On an inspection crawler, plates of painted aluminium swing on round journals at the sides of the body, and this part keeps plate and body from rubbing. The journal is 32 mm in diameter. The plate's round end is 42 mm across, and its face lies 0.5 mm from the body's. The plates are joined in pairs that straddle the body, with one of these parts under each plate. Once unlocked, the joint should turn by hand and have 0.1 to 0.3 mm of end play each way from the middle. It swings up to 57° one way and 30° the other, a few times a day. With the crawler sideways on a wall, the arm's weight and its drive push up to 135 N onto one of these parts. Rain and grit reach it, and nobody will grease it. Yearly need: 600.

Paint on paint would scuff, so something slippery has to fill most of the gap. Acetal slides dry, takes up little water and comes as thin sheet.

With 0.3 mm of thickness, 0.2 mm of play is left each way, in the middle of what is allowed. The bore is 32.2 mm, so the washer turns freely on its journal, and the outside is 42 mm, flush with the plate's end. That gives 571 mm² of face, and 135 N presses on it with only 0.24 MPa.

A flat ring of this thickness is cut from sheet by laser. There is no tool to pay for at 600 a year, and no machining of something too thin to hold in a chuck.

The model, in build123d:

```python
"""Thrust washer."""

from build123d import *

TRUNNION_D = 32
CHEEK_R = 21
WASHER_T = 0.3


def poly(points, mode=Mode.ADD):
    area = sum(a[0] * b[1] - b[0] * a[1] for a, b in zip(points, [*points[1:], points[0]]))
    Polygon(*(points if area > 0 else points[::-1]), align=None, mode=mode)


def turned(*profile):
    """A body of revolution about z from its (radius, z) outline."""
    with BuildPart() as body:
        with BuildSketch(Plane.XZ):
            poly(profile)
        revolve(axis=Axis.Z)
    return body.part


def tube(bore, d, length, edge=0.0):
    r, R = bore / 2, d / 2
    if not edge:
        return turned((r, 0), (R, 0), (R, length), (r, length))
    return turned((r, 0), (R - edge, 0), (R, edge), (R, length - edge), (R - edge, length), (r, length))


result = tube(TRUNNION_D + 0.2, 2 * CHEEK_R, WASHER_T)
```
